Please design the fixed axle on which a sweeper's hub-motor wheel turns. Measure outward from the outer face of the clamp that holds it.

- Clamp: 25 mm deep, inboard of the datum, gripping flats 17 mm apart. The brake slides on the same flats, from 0 to 24 mm.
- Shaft seal for 20 mm: 29 to 36 mm.
- Ball bearings, bore 20: 37 to 49 mm and 84 to 96 mm.
- Stator: bore 25 mm with flats 22 mm apart, from 61 to 77 mm. It slides on from the inboard end and must stop there.
- A 7 mm cable enters at the inboard end. Its cores leave between 49 and 61 mm.
- The wheel's cover closes at 98 mm.

The tyre's centre is at 62 mm, with 1.5 kN in a jolt. The brake gives 32 N m, the motor 25 N m. 600 a year, used on wet floors.

Everything here is concentric, so the axle is turned from C45, then flatted, cross-drilled and zinc-plated.

The worst bending is at the clamp's face. The section there, 20 mm round with 17 mm flats and a 10 mm bore, has a modulus of about 658 mm³: 1,500 N x 62 mm / 658 mm³ = 141 MPa. C45 bears that well.

The bearing journals are 19.98 mm, so retaining compound can fix the bearings. Between them the axle swells to 25 mm; the outer bearing keeps 0.2 mm from this shoulder and finds its own place. The round centres the stator. Flats 21.8 mm apart carry its torque and end at 77 mm, where the full round stops it.

The 17 mm flats end at 24.8 mm, so the seal runs on a whole circle. The cable bore stops inside the axle, and an 8 mm cross hole at 56.5 mm lets the cores out between bearing and stator.

The model, in build123d:

```python
"""Axle. z points outward, and z = 0 lies 27 mm outboard of the clamp's outer face."""

import math
from build123d import *

SIDES = (-1, 1)
CUT = Mode.SUBTRACT


def course(points, r=0, closed=False):
    """Lines and arcs through corners (u, v) or (u, v, radius); r rounds those that give none."""
    corners, ends, count = [Vector(p[0], p[1]) for p in points], [], len(points)
    for k, corner in enumerate(corners):
        radius = (points[k][2] if len(points[k]) > 2 else r) * (closed or 0 < k < count - 1)
        if not radius:
            ends.append([corner])
            continue
        back, on = (corners[k - 1] - corner).normalized(), (corners[(k + 1) % count] - corner).normalized()
        half = math.radians(back.get_angle(on)) / 2
        run = radius / math.tan(half)
        ends.append([corner + back * run, corner + (back + on).normalized() * (radius / math.sin(half) - radius), corner + on * run])
    edges = []
    for k, here in enumerate(ends):
        if len(here) == 3:
            edges.append(Edge.make_three_point_arc(*here))
        if (closed or k < count - 1) and (ends[(k + 1) % count][0] - here[-1]).length > 1e-6:
            edges.append(Edge.make_line(here[-1], ends[(k + 1) % count][0]))
    return edges


def outline(points, r=0):
    """The face inside a closed course."""
    face = Face(Wire(course(points, r, closed=True)))
    return face if face.normal_at().Z > 0 else -face


def panel(u0, u1, v0, v1, r=0):
    return outline([(u0, v0), (u1, v0), (u1, v1), (u0, v1)], r)


def centred(length, width, r=0, u=0, v=0):
    return panel(u - length / 2, u + length / 2, v - width / 2, v + width / 2, r)


def level(z):
    """Sketch plane (x, y) at a height, facing up."""
    return Plane.XY.offset(z)


def across(x):
    """Sketch plane (y, z) at x, facing forward."""
    return Plane.YZ.offset(x)


def bore(points, d, plane=Plane.XY, depth=None):
    """Holes at points of a plane: through, or to a depth behind it."""
    with Locations(*(plane.location * Pos(u, v, -(depth or 0) / 2) for u, v in points)):
        Cylinder(d / 2, depth or 2000, mode=CUT)


def spin(profile, mode=Mode.ADD):
    """Revolves corners (radius, z) about z."""
    revolve(Plane.XZ * outline(profile), Axis.Z, mode=mode)


BOND_GAP = 0.02
AXLE_D, AXLE_FLATS, AXLE_END, AXLE_BORE = 20, 17, -51, 10
STATOR_SEAT, STATOR_FLATS, STATOR_STOP = 25, 22, 50
SEAT_FLATS = STATOR_FLATS - 0.2  # the round seat centres the stator; retaining compound fills the room over the milled flats
BEARING_Z = (10, 57)
BRAKE_Z = (-27, -3.2)
FLATS_END = BRAKE_Z[1] + 1
CABLE_EXIT_Z = 29.5
CABLE_EXIT_D = 8
JOURNAL_R, OUTER_SHOULDER = (AXLE_D - BOND_GAP) / 2, BEARING_Z[1] - 0.2  # the outer bearing finds its own place before it is bonded
AXLE = [(AXLE_BORE / 2, AXLE_END), (9, AXLE_END), (JOURNAL_R, AXLE_END + 1), (JOURNAL_R, 22), (12, 22), (STATOR_SEAT / 2, 22.5), (STATOR_SEAT / 2, OUTER_SHOULDER), (JOURNAL_R, OUTER_SHOULDER), (JOURNAL_R, 68), (9.5, 68.5), (0, 68.5), (0, 36), (AXLE_BORE / 2, 33)]


def flats(width, z0, z1):
    """Two flats, width apart."""
    extrude([level(z0) * centred(40, 10, v=s * (width / 2 + 5)) for s in SIDES], z1 - z0, mode=CUT)


with BuildPart() as axle:
    spin(AXLE)
    flats(AXLE_FLATS, AXLE_END, FLATS_END)
    flats(SEAT_FLATS, 22, STATOR_STOP)
    bore([(0, CABLE_EXIT_Z)], CABLE_EXIT_D, across(15), 15)

result = axle.part
```
